Design the tool that presses one hollow for a seed into a cell of damp compost. Eight of them work in a row on a bar that moves up and down.

- The bar's flat underside stops 38.5 mm above the tray's rim. The compost is level with the rim.
- The hollow should be 8 to 15 mm deep, with sides that lead the seed to the middle.
- In the outer cells a blade passes 10.5 mm from the cell's middle and must not break the hollow's edge.
- An M5 screw comes down through the bar and stands 11 mm out of it. The cylinder's end plate lies on the bar and covers the heads of the two middle screws; two M5 screws from below hold the bar to the plate.
- Compost presses back with 30 N. If one tool alone hits a stone, it gets the cylinder's full 490 N.
- Wet peat must not stick or corrode it.
- 80 a year; worn ones are replaced singly.

Peat clings to rough or rusty metal. Acetal is smooth, takes up almost no water and turns easily, so I turn the peg from acetal rod, point first, with no finish to add.

It is 50 mm long, which puts its end 11.5 mm below the rim, in the middle of the range. The last 14 mm tapers from 17 mm to a 5 mm flat. At the compost's surface the cone is 15 mm across, so the hollow ends 7.5 mm from the middle, 3 mm clear of the blade. Its sloping sides bring the seed to the centre.

The flat matters on a stone: 490 N on 19.6 mm² is 25 MPa, which acetal stands. A sharp point would crush.

An M5 thread, 14 mm deep, takes the 11 mm of screw with room to spare. The flat top seats on the bar, and one screw changes one peg in the six outer places. For the two in the middle, the bar must first come off the cylinder's end plate, by its two screws from below.

CAD program (FreeCAD, mm):

```python
"""Peg, drawn point up: the flat top that seats under the bar is at z = 0."""

import FreeCAD as App
import Part
from FreeCAD import Vector

UP = Vector(0, 0, 1)
ORIGIN = Vector(0, 0, 0)
TAP_DRILL = {3: 2.5, 4: 3.3, 5: 4.2, 6: 5, 8: 6.8, 12: 10.2}
THREAD_PITCH = {3: 0.5, 4: 0.7, 5: 0.8, 6: 1, 8: 1.25, 10: 1, 12: 1.75, 16: 1.5, 22: 1}
PEG_D, PEG_L, PEG_TIP_D, PEG_TIP_L, PEG_THREAD = 17, 50, 5, 14, 14


def hole(shape, at, along, d, depth):
    return shape.cut(Part.makeCylinder(d / 2, depth, at, along))


def pilot_depth(d, depth):
    return depth + 3 * THREAD_PITCH[d]


def blind_thread(shape, at, along, d, depth):
    shape = hole(shape, at, along, d, depth)
    return hole(shape, at, along, TAP_DRILL[d], pilot_depth(d, depth))


def turned(points):
    """Revolves a half section of (radius, height) points."""
    corners = [Vector(r, 0, z) for r, z in points]
    half = Part.Face(Part.makePolygon(corners + corners[:1]))
    return half.revolve(ORIGIN, UP, 360)


peg = turned([(0, 0), (PEG_D / 2, 0), (PEG_D / 2, PEG_L - PEG_TIP_L), (PEG_TIP_D / 2, PEG_L), (0, PEG_L)])
peg = blind_thread(peg, ORIGIN, UP, 5, PEG_THREAD)

result = peg
Part.show(result)
```
